The middle joint of the little finger, on an air-driven exercise glove, is bent by this length of bellows. It runs between two polypropylene couplers whose 8 mm seats start 0.4 mm in from the middle of each end collar. The three collars, 9 mm in bore and 6.5 mm long, stand at 0, 13.1 and 26.2 mm along an axis 11 mm above the cloth. A 100° bend, 5 mm under the cloth, asks the bellows to grow by 28 mm. It must still push with 6 N at 100 kPa then. It sees -55 to 120 kPa, and should be slim, as the finger is narrow. The need is 30,000 a year.

Travel is the hard part: 28 mm from a piece 25.4 mm long. Only deep, close folds can do it. I use three in each bay, 17 mm over the crests, 9 mm at the roots and 2.2 mm in pitch. Each unfolds by about 7 mm, so the six hold 42 mm. One bay alone holds 21 mm, so the bend must spread over both, and this needs a test.

The outer side of the bend sets their depth. The wall there lies about 6.5 mm further from the joint, 22.5 mm in all, so at 100° it must grow by 39 mm. Folds 15.4 mm over the crests would hold 32 mm, which covers the axis, but on the outer side they are flat at about 85°; beyond that the wall itself must stretch, which eats into the push. So the piece would fall some 15° short. At 17 mm the folds are flat only at about 107°, if both bays bend alike. One bay is flat there at about 53°, so the test must show that neither takes more than that.

The price is a piece 1.6 mm thicker on a narrow finger; it still clears the cloth by 2.5 mm. A fourth fold in each bay would keep it slimmer, but would need the middle collar 2.2 mm and the end collar 4.4 mm further out than they stand.

The mean diameter of 13 mm gives 133 mm² and 13.3 N at 100 kPa before the folds' spring is taken off.

The piece is blow-moulded in a PP-EPDM elastomer that welds to the couplers. Folds deeper than their pitch thin the 0.5 mm wall at the crests, so the crests have a generous 0.8 mm round. At 4 mm deep these thin it more than 15.4 mm crests would, so the wall there must be measured on the first mouldings. Both ends are open necks with an 8 mm bore. The plain land under the middle collar is 0.8 mm thick, to stand up to vacuum.

CAD program (CadQuery, mm):

```python
"""Small bellows."""

import math
from itertools import accumulate
import cadquery as cq

SMALL = (7.7, 4.5, 2.2, 0.8, 0.25)
DEEP = (8.5, *SMALL[1:])  # for the little finger's middle joint, whose outer side grows by 39 mm
BELLOWS_WALL, LAND_R, LAND_WALL = 0.5, 4.5, 0.8
BELLOWS = {"Small bellows": (DEEP, (3, 3))}
COLLAR_L = 6.5
STOP_L = 0.8


def lands(kind):
    """The middles of a bellows' collars, from its first."""
    (_, _, pitch, *_), bays = BELLOWS[kind]
    return [0, *accumulate(folds * pitch + COLLAR_L for folds in bays)]


def taut(turns, layer=0.0):
    """The straight runs of a line drawn taut round the turns, a layer further out; a negative radius is a hollow. The first and the last turn only mark its ends."""
    runs = []
    for a, b in zip(turns, turns[1:]):
        (ax, ay), (bx, by) = a[0], b[0]
        lean = math.asin((a[1] - b[1]) / math.hypot(bx - ax, by - ay))
        side = math.atan2(by - ay, bx - ax) + lean - math.pi / 2
        runs.append([
            (x + math.cos(side) * (radius + layer), y + math.sin(side) * (radius + layer))
            for (x, y), radius in (a, b)
        ])
    return runs


def skin(turns, thickness):
    near = taut(turns)
    far = [(end, start) for start, end in reversed(taut(turns, thickness))]
    profile = cq.Workplane("XZ").moveTo(*near[0][0]).lineTo(*near[0][1])
    for start, end in near[1:]:
        profile = profile.tangentArcPoint(start, relative=False).lineTo(*end)
    profile = profile.lineTo(*far[0][0]).lineTo(*far[0][1])
    for start, end in far[1:]:
        profile = profile.tangentArcPoint(start, relative=False).lineTo(*end)
    return profile.close()


def fold_turns(kind):
    """The outside of a bellows in r and z, as turns."""
    (crest_r, root_r, pitch, crest_round, root_round), bays = BELLOWS[kind]
    hollow = lambda r, z: ((r + root_round, z), -root_round)
    crest = lambda r, z: ((r - crest_round, z), crest_round)
    middles = lands(kind)
    turns = [hollow(LAND_R, STOP_L / 2)]
    for folds, middle in zip(bays, middles):
        for k in range(2 * folds + 1):
            z = middle + (COLLAR_L + k * pitch) / 2
            turns.append(crest(crest_r, z) if k % 2 else hollow(root_r if 0 < k < 2 * folds else LAND_R, z))
    return [*turns, hollow(LAND_R, middles[-1] - STOP_L / 2)]


def land_sections(kind):
    """The plain lands stay thicker than the folds, and so stand under vacuum."""
    width = LAND_WALL - BELLOWS_WALL / 2
    return (
        cq.Workplane("XZ")
        .pushPoints([(LAND_R - LAND_WALL + width / 2, middle) for middle in lands(kind)[1:-1]])
        .rect(width, COLLAR_L)
    )


kind = "Small bellows"

tube = skin(fold_turns(kind), -BELLOWS_WALL).revolve(360, (0, 0, 0), (0, 1, 0))
result = tube.union(land_sections(kind).revolve(360, (0, 0, 0), (0, 1, 0)))
```
